This closes the debris tray of a pool-cleaning robot and carries its swivelling pump head. Datum: swivel axis at x = y = 0, heights from the pool floor.

The head's bearing ring needs a 115 mm bore with its top face at z 147.5 and its lower edge at z 136, where the head's retaining flange bears from below. The tray is 448 x 315 mm in plan; its rim lies at z 70, rising to 87 at the ends and, over each wheel, to 119.5 in an arch of 78 mm radius about x ±128, z 41.5. Hold the filter's rim down all round at z 67. Wheels reach z 106 and, as they steer, take up x 68 to 216 at each corner.

Each side latch (64 mm wide) hooks over a ledge at z 72.5 that ends at y 146. Two finned decks take screws at x ±140, y ±22, and two stop horns at x 0, y ±99 on a sole at z 122. At each end, from x ±212 to ±219, a shaft for a hook comes up through the tray and needs an eye in the cover, 17 mm wide narrowing to 10; in one of them stands a marker that reaches z 91.5. Lifting puts up to 120 N on one side of the bore's lower edge. It lives in sun and chlorine, mustn't trap air, and should fit either way round. 40,000 a year.

Sun and chlorine point to ASA. At 40,000 a year a two-part mould suits this shape, with walls of 2.5 mm. I draw one quarter and mirror it twice, so the cover has no wrong way round.

The middle is an arched deck, 146 mm high, with a collar that rises to 147.5. A sleeve inside runs down to z 136, which gives the ring a bore 11.5 mm long and the head's retaining flange an edge to pull on.

Thin ribs and pillars reach down to z 67 and stand on the filter's rim. The ribs are chamfered by 2.2 x 2.6 mm, so they also lead the cover into the tray. Each latch recess has its ledge at z 72.5 and a tooth 1.3 mm high for the latch to click over. Pockets locate the decks and horns, with 3.2 mm screw holes from below. Holes of 2 mm at the collar and under the head's rim let the air out. Alone they would miss the humps over the wheels: the hollow there rises to z 125.5, 6 mm above the tray's arch, and would keep about 4 mL of air in each. So each hump has its own 2 mm hole through its crown, at x ±126, y ±123.

The model, in CadQuery:

```python
"""Top cover."""

import math
import cadquery as cq


def tan(degrees):
    return math.tan(math.radians(degrees))


def polar(radius, degrees):
    return radius * math.cos(math.radians(degrees)), radius * math.sin(math.radians(degrees))


def both(half):
    """Completes an outline that is symmetric about its second axis."""
    return [*half, *((-u, *rest) for u, *rest in reversed(half) if u)]


def paired(half):
    """Completes an outline that is symmetric about its first axis."""
    return [*half, *((u, -v, *rest) for u, v, *rest in reversed(half) if v)]


def oblong(u0, u1, v0, v1, radius=0):
    return [(u0, v0, radius), (u1, v0, radius), (u1, v1, radius), (u0, v1, radius)]


WALL = 2.5
DRAFT = 1
PLAY = 0.3  # between mouldings that move on each other
ROOT_R = WALL / 2
GATE_ROOM = 0.6  # a relief for the vestige of the next piece's gate
CLEAR_D = 3.2
HALF_LENGTH, HALF_WIDTH = 224, 157.5
FLANK_START, FLANK_END = (53, HALF_WIDTH), (211, 97.5)
PLAN_QUARTER = [(HALF_LENGTH, 52, 90), (*FLANK_END, 20), (*FLANK_START, 45)]
PLAN = paired(both(PLAN_QUARTER))
FLANK_ANGLE = math.degrees(math.atan2(FLANK_START[1] - FLANK_END[1], FLANK_END[0] - FLANK_START[0]))
SEAM_Z, NOSE_SEAM_Z = 70, 87
NOSE_SEAM = [(93, 0), (93, SEAM_Z), (86, SEAM_Z + 0.5, 8), (58, NOSE_SEAM_Z, 6)]
NOSE_X = 204
ARCH_X, ARCH_Z, ARCH_R, ARCH_FLARE = 128, 41.5, 78, (30, 6)
DECK_Z, DECK_R = 146, 490
SHOULDER = [(0, 182.4, 540), (185, 100.2, 298)]  # y, height and radius of the two arcs that it spans
CHEEK = [(118, 137), (175, 46.5)]  # the steep face round each latch, (y, z)
FENDER_R = 86.5
FENDER = [(FENDER_R, 30), (FENDER_R, -19, 14), (58, -46)]  # radius against the distance from the flank
CREASES = [(60, 80, 143), (40, 128, 122)]
FENDER_BLEND, CREASE_R, EDGE_R = 7, 12, 3
COLLAR_R, COLLAR_Z, COLLAR_BORE_R, COLLAR_FOOT_Z = 66, 147.5, 57.5, 136
RECESS_HALF, RECESS_Y = 32.5, 130.5
CATCH_Y, CATCH_Z = 146, SEAM_Z + WALL  # the ledge that the latch rides on
TOOTH_Y, TOOTH_L, TOOTH_H, TOOTH_HALF = 136, 4, 1.3, 4
LIP_T, LIP_W, LIP_LEAD = 1.4, 4.7, (2.2, 2.6)  # ribs that lead the cover into the base and hold the filter's rim down
LIPS = [((16, 128.4), 90, SEAM_Z), ((41, 155), 90, SEAM_Z), ((213.6, 79.1), 16, 76), ((221.4, 31), 0, NOSE_SEAM_Z)]  # spot inside the base's wall, the way out, and the seam's height there
PILLARS, PILLAR_Y, PILLAR_T = (72, 120, 168), (90.5, 97), 1.2  # do the same along the wheel wells
AIR_HOLE_D, COLLAR_AIR_HOLE = 2, (63, 27)
TOP_AIR_HOLE = (0, 69)  # under the head's rim, where the deck is highest, so that no air stays under it
FENDER_AIR_HOLE = (126, 123)  # through the crown over each wheel, whose hollow rises above the tray's arch
EYE_WELL = paired([(209, 14.5, 2), (220, 7.5, 2)])
EYE = paired([(212, 8.5, 1), (219, 5, 1)])
EYE_FLOOR_Z = NOSE_SEAM_Z + WALL
HORN_POCKET, HORN_FLOOR_Z, HORN_SCREW = oblong(-11, 11, 89, 119, 2), 122, (0, 99)
COVER_ROOTS = [(47, 47, 144), (36, 144, 92), (14, 104, 133)]  # rounded corners: round the collar, and inside at a latch's recess and a horn's pocket
HORN_GATE = oblong(-2.5, 2.5, 115.5, 118.9)  # the relief under the horn's gate
FIN_PLATE = paired([(121, 36, 4), (99, 38, 3), (99, 53, 3), (199, 44, 10)])
FIN_PLATE_T = 2
FIN_SCREWS = [(140, 22), (140, -22)]
FIN_SEAT_Z = 118.5
LEDGE_Z = 65
FLANGE_T = 2
FRONT = "YZ"  # outlines (y, z), pushed along x
SIDE = "XZ"  # outlines (x, z), pushed along -y


def outline(corners, inset=0, plane="XY", offset=0):
    """The closed wire of an outline with rounded corners, drawn in by inset."""
    points = [cq.Vector(c[0], c[1]) for c in corners]
    sense = math.copysign(1, sum(a.cross(b).z for a, b in zip(points, points[1:] + points[:1])))
    bends = []
    for corner, before, here, after in zip(corners, points[-1:] + points[:-1], points, points[1:] + points[:1]):
        come, go = (here - before).normalized(), (after - here).normalized()
        half_turn = math.atan2(come.cross(go).z, come.dot(go)) / 2
        left = cq.Vector(-come.y - go.y, come.x + go.x).normalized()
        here = here + left * (sense * inset / math.cos(half_turn))
        radius = max(corner[2] - math.copysign(1, half_turn) * sense * inset, 0.3) if corner[2:] and corner[2] else 0
        reach, bulge = radius * abs(math.tan(half_turn)), math.copysign(radius / math.cos(half_turn) - radius, half_turn)
        bends.append((here - come * reach, here + left * bulge, here + go * reach))
    drawn = cq.Workplane(plane).workplane(offset=offset).moveTo(bends[0][0].x, bends[0][0].y)
    for (start, middle, end), following in zip(bends, bends[1:] + bends[:1]):
        if start != end:
            drawn = drawn.threePointArc(middle, end)
        drawn = drawn.lineTo(following[0].x, following[0].y)
    return drawn.close()


def pad(corners, start, end, draft=0, inset=0, plane="XY"):
    """Extrudes an outline from start to end, narrowing by draft on the way."""
    first = outline(corners, inset, plane, start)
    if not draft:
        return first.extrude(end - start)
    last = outline(corners, inset + abs(end - start) * tan(draft), plane, end)
    return cq.Workplane(obj=cq.Solid.makeLoft([first.val(), last.val()], True))


def turned(corners, plane=cq.Plane.named("XY")):
    """Revolves an outline (radius, height) about the plane's normal."""
    section = cq.Plane(plane.origin, plane.xDir, plane.yDir * -1)
    return outline(corners, plane=section).revolve(360, (0, 0), (0, 1))


def post(at, d, start, end, draft=0):
    """A round boss or hole, d across at start, narrowing by draft toward end."""
    section = [(0, start), (d / 2, start), (d / 2 - abs(end - start) * tan(draft), end), (0, end)]
    return turned(section).translate((*at, 0))


def drum(centre, radius, half=200):
    """A cylinder across the product, about (x, z)."""
    return turned(oblong(0, radius, -half, half), cq.Plane((centre[0], 0, centre[1]), (0, 0, -1), (0, 1, 0)))


def nearest(edges, spots):
    """For each spot, the edge whose middle lies nearest to it."""
    middles = [(edge.positionAt(0.5), edge) for edge in edges if edge.Length() > 1]
    return [min(middles, key=lambda pair: (pair[0] - cq.Vector(*spot)).Length)[1] for spot in spots]


def deck(below=0):
    """What lies under the arched middle of the cover."""
    return drum((0, DECK_Z - DECK_R), DECK_R - below)


def arch_plane():
    """On the flank of the body at +x +y, in the middle of the wheel arch, facing out."""
    y = FLANK_START[1] - (ARCH_X - FLANK_START[0]) * tan(FLANK_ANGLE)
    return cq.Plane((ARCH_X, y, ARCH_Z), (0, 0, -1), (*polar(1, 90 - FLANK_ANGLE), 0))


def under_seam(depth):
    """All that lies under the seam of a quarter; its arch reaches depth in from the flank."""
    wall = arch_plane()
    level, half = SEAM_Z - ARCH_Z, ARCH_R + 20
    feet = [math.sqrt((ARCH_R + flare) ** 2 - (level + flare) ** 2) for flare in ARCH_FLARE]
    (u0, v0), (u1, v1) = [
        (foot * ARCH_R / (ARCH_R + flare), (level + flare) * ARCH_R / (ARCH_R + flare))
        for foot, flare in zip(feet, ARCH_FLARE)
    ]
    arch = (
        cq.Workplane(cq.Plane(wall.origin, wall.yDir, wall.zDir))
        .workplane(offset=-depth)
        .moveTo(half, 0)
        .lineTo(half, level)
        .lineTo(feet[0], level)
        .tangentArcPoint((u0, v0), relative=False)
        .threePointArc((0, ARCH_R), (-u1, v1))
        .tangentArcPoint((-feet[1], level), relative=False)
        .lineTo(-half, level)
        .lineTo(-half, 0)
        .close()
        .extrude(depth + 20)
    )
    nose = pad(both(NOSE_SEAM), NOSE_X, HALF_LENGTH + 20, plane=FRONT)
    return pad(oblong(-260, 260, -200, 200), -60, SEAM_Z).union(arch).union(nose)


def hood(inset):
    """A quarter of the cover's sculpted body, drawn in by inset: deck, shoulder, cheek and fender."""
    reach, wall = HALF_LENGTH + 16, arch_plane()
    leaning = cq.Plane(wall.origin, wall.xDir + wall.zDir * tan(DRAFT), wall.zDir - wall.xDir * tan(DRAFT))
    fender = turned(
        [(0, FENDER[0][1]), *((r - inset, s, *(e - inset for e in edge)) for r, s, *edge in FENDER), (0, FENDER[-1][1])],
        leaning,
    ).intersect(pad(oblong(-260, 260, -260, 260), SEAM_Z - 20, 200))

    sections = []
    for y, top, radius in SHOULDER:
        low = top - radius + math.sqrt((radius - inset * 1.2) ** 2 - reach ** 2)
        sections.append(
            cq.Workplane(SIDE)
            .workplane(offset=-y)
            .moveTo(-reach, low)
            .threePointArc((0, top - inset * 1.1), (reach, low))
            .lineTo(reach, -100)
            .lineTo(-reach, -100)
            .close()
            .val()
        )
    cheek = [(-20, -20), (CHEEK[1][0], -20), *CHEEK[::-1], (CHEEK[0][0], 190), (-20, 190)]
    hull = (
        cq.Workplane(obj=cq.Solid.makeLoft(sections, True))
        .intersect(pad(cheek, -260, 260, inset=inset, plane=FRONT))
        .intersect(deck(inset))
        .intersect(pad(oblong(0, reach - 5, -10, 200), SEAM_Z - 20, 200))
    )
    creases = [min(hull.edges().vals(), key=lambda e: e.distance(cq.Vertex.makeVertex(*spot))) for spot in CREASES]
    hull = hull.newObject(creases).fillet(CREASE_R - inset)

    # the blend runs where the fender meets the hull, on none of the edges that either had before
    former = cq.Compound.makeCompound(hull.edges().vals() + fender.edges().vals())

    def is_joint(edge):
        middle = edge.positionAt(0.5)
        return middle.z > SEAM_Z - 19 and former.distance(cq.Vertex.makeVertex(*middle.toTuple())) > 0.01

    hull = hull.union(fender).edges().filter(is_joint).fillet(FENDER_BLEND + inset)
    return (
        hull.intersect(pad(PLAN, SEAM_Z - 10, DECK_Z + 10, DRAFT, inset - 0.3))
        .faces()
        .filter(lambda f: abs(f.normalAt().z - tan(DRAFT)) < 0.003)
        .edges()
        .filter(lambda e: min(v.Z for v in e.Vertices()) > SEAM_Z - 9)
        .fillet(max(EDGE_R - inset, ROOT_R))
    )


def cover_skin(inset):
    """The hood with its collar, and with the pockets for latches, horns, fin decks and hook eyes."""
    fin_seat = pad(FIN_PLATE, 90, DECK_Z + 5, -DRAFT / 2, -inset).cut(deck(FIN_PLATE_T + inset))
    recess = (
        pad(oblong(-RECESS_HALF, RECESS_HALF, RECESS_Y, 190, 2), CATCH_Z - 2 * inset, DECK_Z, -2, -inset)
        .edges("<Z")
        .fillet(ROOT_R)
    )
    eye_well = pad(EYE_WELL, EYE_FLOOR_Z - inset * 0.9, DECK_Z - 30, -8, -inset)
    horn_pocket = pad(HORN_POCKET, HORN_FLOOR_Z - inset, DECK_Z + 5, -DRAFT, -inset)
    collar = turned([(0, COLLAR_FOOT_Z), (COLLAR_R - inset + 0.2, COLLAR_FOOT_Z), (COLLAR_R - inset, COLLAR_Z - inset, inset / 2), (0, COLLAR_Z - inset)])
    collar = collar.intersect(cq.Workplane("XY").box(300, 300, 300, centered=False))
    pockets = fin_seat.union(recess).union(eye_well).union(horn_pocket)
    return hood(inset).union(collar).cut(pockets)


def filter_holders():
    """The cover's ribs and pillars. Their feet stand on the filter's flange, 30 to 65 apart."""
    foot, (wide, high) = LEDGE_Z + FLANGE_T, LIP_LEAD
    holders = cq.Workplane("XY")
    for spot, angle, seam in LIPS:
        face = -PLAY + (seam - foot) * tan(DRAFT)
        section = [(-LIP_W, foot), (-PLAY - wide, foot), (-PLAY, foot + high), (face, seam + 0.4), (WALL, seam + 0.4), (WALL, DECK_Z), (-LIP_W - 2, DECK_Z)]
        rib = pad(oblong(-10, 10, -LIP_T / 2, LIP_T / 2), foot, DECK_Z, -DRAFT / 2).intersect(pad(section, -5, 5, plane=SIDE))
        holders = holders.union(rib.rotate((0, 0, 0), (0, 0, 1), angle).translate((*spot, 0)))
    for x in PILLARS:
        holders = holders.union(pad(oblong(x - PILLAR_T / 2, x + PILLAR_T / 2, *PILLAR_Y), foot, DECK_Z, -DRAFT / 2))
        holders = holders.union(pad(oblong(x - 3, x + 3, PILLAR_Y[0] + 1, PILLAR_Y[0] + 1 + PILLAR_T), foot, DECK_Z, -DRAFT / 2))
    return holders


def cover_quarter():
    holders = filter_holders()
    sleeve, roof = COLLAR_BORE_R + WALL, COLLAR_Z - WALL
    inside = (
        turned([(0, COLLAR_FOOT_Z), (sleeve, COLLAR_FOOT_Z), (sleeve + 0.2, roof, ROOT_R), (COLLAR_R, roof), (COLLAR_R, DECK_Z + 5), (0, DECK_Z + 5)])
        .union(post(FIN_SCREWS[0], 8, FIN_SEAT_Z, FIN_SEAT_Z + 10, -DRAFT))
        .union(holders)
    )

    openings = (
        pad(oblong(-RECESS_HALF + 0.1, RECESS_HALF - 0.1, CATCH_Y, 190), SEAM_Z - 5, CATCH_Z + 1)
        .union(pad([(CATCH_Y - 5, CATCH_Z), (CATCH_Y + 1, CATCH_Z - 1), (CATCH_Y + 1, CATCH_Z + 1)], -RECESS_HALF + 0.1, RECESS_HALF - 0.1, plane=FRONT))
        .union(pad(EYE, NOSE_SEAM_Z - 2, EYE_FLOOR_Z + 1))
        .union(post(HORN_SCREW, CLEAR_D, HORN_FLOOR_Z - 5, HORN_FLOOR_Z + 1))
        .union(pad(HORN_GATE, HORN_FLOOR_Z - GATE_ROOM, HORN_FLOOR_Z + 0.1, -DRAFT))
        .union(post(FIN_SCREWS[0], CLEAR_D, FIN_SEAT_Z - 1, DECK_Z))
    )
    for spot in (COLLAR_AIR_HOLE, TOP_AIR_HOLE):
        openings = openings.union(post(spot, AIR_HOLE_D, COLLAR_FOOT_Z, COLLAR_Z, -DRAFT))
    openings = openings.union(post(FENDER_AIR_HOLE, AIR_HOLE_D, ARCH_Z + FENDER_R - WALL - 1, ARCH_Z + FENDER_R + 1, -DRAFT))

    tooth = pad([(TOOTH_Y, CATCH_Z), (TOOTH_Y + TOOTH_L, CATCH_Z), (TOOTH_Y + 1.5, CATCH_Z + TOOTH_H), (TOOTH_Y + 0.9, CATCH_Z + TOOTH_H)], 0, TOOTH_HALF, plane=FRONT)
    bore = turned([(0, COLLAR_FOOT_Z - 1), (COLLAR_BORE_R, COLLAR_FOOT_Z - 1), (COLLAR_BORE_R + 0.15, COLLAR_Z - 0.6), (COLLAR_BORE_R + 1.3, COLLAR_Z + 0.6), (0, COLLAR_Z + 0.6)])

    cover = cover_skin(0).cut(cover_skin(WALL).cut(inside))
    cover = cover.newObject(nearest(cover.edges().vals(), COVER_ROOTS)).fillet(ROOT_R)
    return cover.cut(under_seam(8).cut(holders)).union(tooth).cut(openings).cut(bore)


def make_top_cover():
    return cover_quarter().mirror("YZ", union=True).mirror("XZ", union=True)


result = make_top_cover()
```
